- Job: spreads the pull of two screws over the moulded plastic block of a wheel's axle, on a pool cleaner.
- The block's face is 33 × 12 with round ends. Its middle is the datum, and its middle is cored out, 8.5 × 6.4.
- Two 4.2 mm tapping screws pass through 4.8 mm holes in the block, 11 mm each side of the datum along it. Their heads are 8 across.
- A frame wall stands 8 mm from the screws' line on one side.
- Worst load from the wheel: 39 N on each screw, besides its tightening.
- Always wet, in chlorinated water.
- Each cleaner needs four: 80,000 a year.

Two bare screw heads would press on about 64 mm² of plastic, which creeps and lets the screws go slack. A plate over the whole block can bring up to 275 mm² into play.

At 80,000 a year it is pierced and blanked from strip. Stainless 316 suits chlorinated water and matches the screws.

The blank is 35 × 13 × 1.5 mm, so it covers the block's face all round and stays 1.5 mm off the wall. The holes are 4.6 mm at 22 mm pitch, which gives the screws 0.4 mm of play. They leave 4.2 mm of metal to the ends and to the sides, nearly three times the thickness, so piercing doesn't bulge the edge. The corners are rounded to 2 mm. The plate is flat and symmetrical and can't be fitted wrongly.

The model, in CadQuery:

```python
"""Axle plate."""

import cadquery as cq

CLEAR_D = 4.6
BLOCK_PITCH = 22
PLATE_L, PLATE_W, PLATE_T, PLATE_CORNER = 35, 13, 1.5, 2

result = (
    cq.Workplane("XY")
    .rect(PLATE_L, PLATE_W)
    .extrude(PLATE_T)
    .edges("|Z")
    .fillet(PLATE_CORNER)
    .faces(">Z")
    .workplane(origin=(0, 0, PLATE_T))
    .pushPoints([(-BLOCK_PITCH / 2, 0), (BLOCK_PITCH / 2, 0)])
    .hole(CLEAR_D)
)
```
